The powered gripping tool of a lifting arm is bolted under a hanging square tube. This part sits between them.

- Datum: on the tool housing's flat top, midway between its four M10 threads, x forwards. The threads are at x ±24, y ±42. The top runs from x −78 to x 62 and is 110 mm wide in y.
- The tube is steel, 50.8 mm square with a 3.2 mm wall. Its centre is at x 12, y 0.
- The screws enter from above, beside the tube; their heads are 16 mm across.
- The coil and gripper tip the tool forwards with 220 N m and, with the housing, weigh about 1.2 kN.
- The tool is removed for overhaul; the tube is not.
- Indoors, 150 a year.

Forward tipping pulls on the two front screws and presses the rear of the joint together: 220 N m over 48 mm is 4.6 kN, or 2.3 kN a screw, and the weight adds 0.3 kN. Each front screw stands 16.6 mm beside the tube's wall, so it bends the plate with 43 N m. In 12.7 mm plate, over some 44 mm of width, that is about 36 N/mm². The thickness is there to keep the joint flat and stiff.

The plate is laser-cut S355, 88 × 110 mm. The width follows the housing. The length runs from x −38 to x 50: it reaches 12 mm further forward than back because the tube does, which leaves a 12.6 mm ledge for the front weld.

Four 11 mm holes take the M10 screws. Their heads stay 8.6 mm from the tube, clear of its weld. The plate is powder coated with the tube.

The part in FreeCAD (millimetres):

```python
"""Foot plate."""

import FreeCAD as App
import Part
from FreeCAD import Vector

T13 = 12.7
CLEAR = {4: 4.5, 5: 5.5, 6: 6.6, 8: 9, 10: 11, 12: 13.5}
BOX_HALF = 55
FOOT_SCREWS, FOOT_L, TILT_BACK = [(x, y) for x in (-24, 24) for y in (-42, 42)], 76, 12  # the tube's centre lies 12 ahead of the screws' middle


def drill(shape, places, d):
    """Through holes."""
    holes = [Part.makeCylinder(d / 2, T13 + 2, Vector(x, y, -1)) for x, y in places]
    return shape.cut(holes)


plate = Part.makeBox(FOOT_L + TILT_BACK, 2 * BOX_HALF, T13, Vector(-FOOT_L / 2, -BOX_HALF, 0))
corners = [e for e in plate.Edges if e.BoundBox.ZLength > T13 / 2]
plate = plate.makeFillet(8, corners)
plate = drill(plate, FOOT_SCREWS, CLEAR[10])

result = plate
Part.show(result)
```
